In a robot's joint drive this piece carries the motor's magnet ring and turns the gear's input shaft, at 3,400 rpm and up to 6.7 N m. Distances are along the axis from the drive's output face. The magnet ring has its own steel back, a 62 mm bore, and lies from 46 to 61 mm.

The hollow shaft ends in a hexagon, 7.02 mm across flats, from 55.6 to 62.6 mm. A 3 mm encoder rod, which turns with the drive's output, runs freely through it and on to 66 mm, and the 3 mm magnet on its end reaches 68 mm. A fixed bearing holder, 24 mm across, ends at 55 mm, ahead of the hexagon and inside the magnet ring. Its rear bearing ends there too; to preload the bearings, this piece must squeeze a wave washer on the inner ring, 10.2 mm inside and 12.9 mm outside, from 0.9 to 0.6 mm. A 20-pole encoder ring, 16 mm bore, 24 mm outside and 2 mm thick, must sit with its front at 66 mm; a circuit board faces it at 70 mm. Joints reverse quickly, so inertia counts. 800 a year.

Since the magnet ring brings its own steel, the carrier needn't be magnetic. I turn it from 7075, which is light and hard enough for a pressed hexagon. The hexagon is broached afterwards. Its six loaded half-flats are 2 mm wide and 7 mm long, with a mean lever of 1 mm, so 6.7 N m gives 6,700 / (6 × 2 × 7 × 1) = 80 MPa.

A bell shape lets the magnets overlap the bearing holder and keeps the drive short. Its skirt is 2 mm thick, with a 65 mm lip at the front that sets the magnet ring's place while the adhesive cures. The web is 5.4 mm thick and starts 0.6 mm behind the bearing holder. Six 10.5 mm holes in it leave six spokes about 9 mm wide and take out weight.

The hub steps from 20 mm to just under 16 mm at 66 mm, which centres the encoder ring and sets its gap to the board at 2 mm.

The model, in FreeCAD:

```python
"""Rotor bell 110."""

import math
import FreeCAD as App
import Part
from FreeCAD import Vector

SLIP = 0.04
BOND = 0.05
RACE_START = 5.5
UNDER_BOARD = 3
MAGNET_GAP = 2
POLE_RING = (16, 24, 2)

# gear head
width, lug, gears, wall, span, stub = 10, 2, 18, 2, 19.5, 7
back = RACE_START + width  # behind the output bearing
joint = back + lug  # where front cover and housing meet
floor = joint + gears  # behind the gears
shoulder = floor + wall
boss = floor + span  # behind the rotor bearings
coils_start = shoulder + 2.5

# drive
stack, coils, rotor = 15, 27, 62
iron = coils_start + (coils - stack) / 2  # where the laminations begin
end = coils_start + coils + UNDER_BOARD  # the housing's rear face

WEB_GAP = 0.6


def polar(d, angles):
    return [(d / 2 * math.cos(math.radians(a)), d / 2 * math.sin(math.radians(a))) for a in angles]


def hexagon(flats, z):
    corners = [Vector(x, y, z) for x, y in polar(flats / math.cos(math.pi / 6), range(0, 360, 60))]
    return Part.Face(Part.makePolygon(corners + corners[:1]))


def chamfered(corners):
    """A turned outline from corners (diameter, z) or (diameter, z, chamfer), as points (radius, z)."""
    points, out = [Vector(c[0] / 2, c[1], 0) for c in corners], []
    for k, (c, p) in enumerate(zip(corners, points)):
        ends = [p + (q - p).normalize() * c[2] for q in (points[k - 1], points[(k + 1) % len(points)])] if len(c) > 2 else [p]
        out += [(q.x, q.y) for q in ends]
    return out


def spin(profile):
    points = [Vector(r, 0, z) for r, z in profile]
    face = Part.Face(Part.makePolygon(points + points[:1]))
    return face.revolve(Vector(0, 0, 0), Vector(0, 0, 1), 360)


seat = end - MAGNET_GAP - POLE_RING[2]
web = boss + WEB_GAP
hub = POLE_RING[0]

bell_profile = chamfered([
    (rotor - 4, iron - 1.5), (rotor + 3, iron - 1.5, 0.3), (rotor + 3, iron), (rotor - SLIP, iron), (rotor - SLIP, iron + stack, 0.4),
    (hub + 4, iron + stack), (hub + 4, seat, 0.3), (hub - BOND, seat), (hub - BOND, seat + 1.5, 0.3), (stub - 0.2, seat + 1.5), (stub - 0.2, web), (rotor - 4, web),
])

bell = spin(bell_profile)
bell = bell.cut(hexagon(stub, boss).extrude(Vector(0, 0, end - boss)))  # drives the sun shaft
holes = [Part.makeCylinder(10.5 / 2, end - boss, Vector(x, y, boss)) for x, y in polar((rotor + POLE_RING[0]) / 2, range(0, 360, 60))]
bell = bell.cut(holes)  # leaves six spokes

result = bell.removeSplitter()
Part.show(result)
```
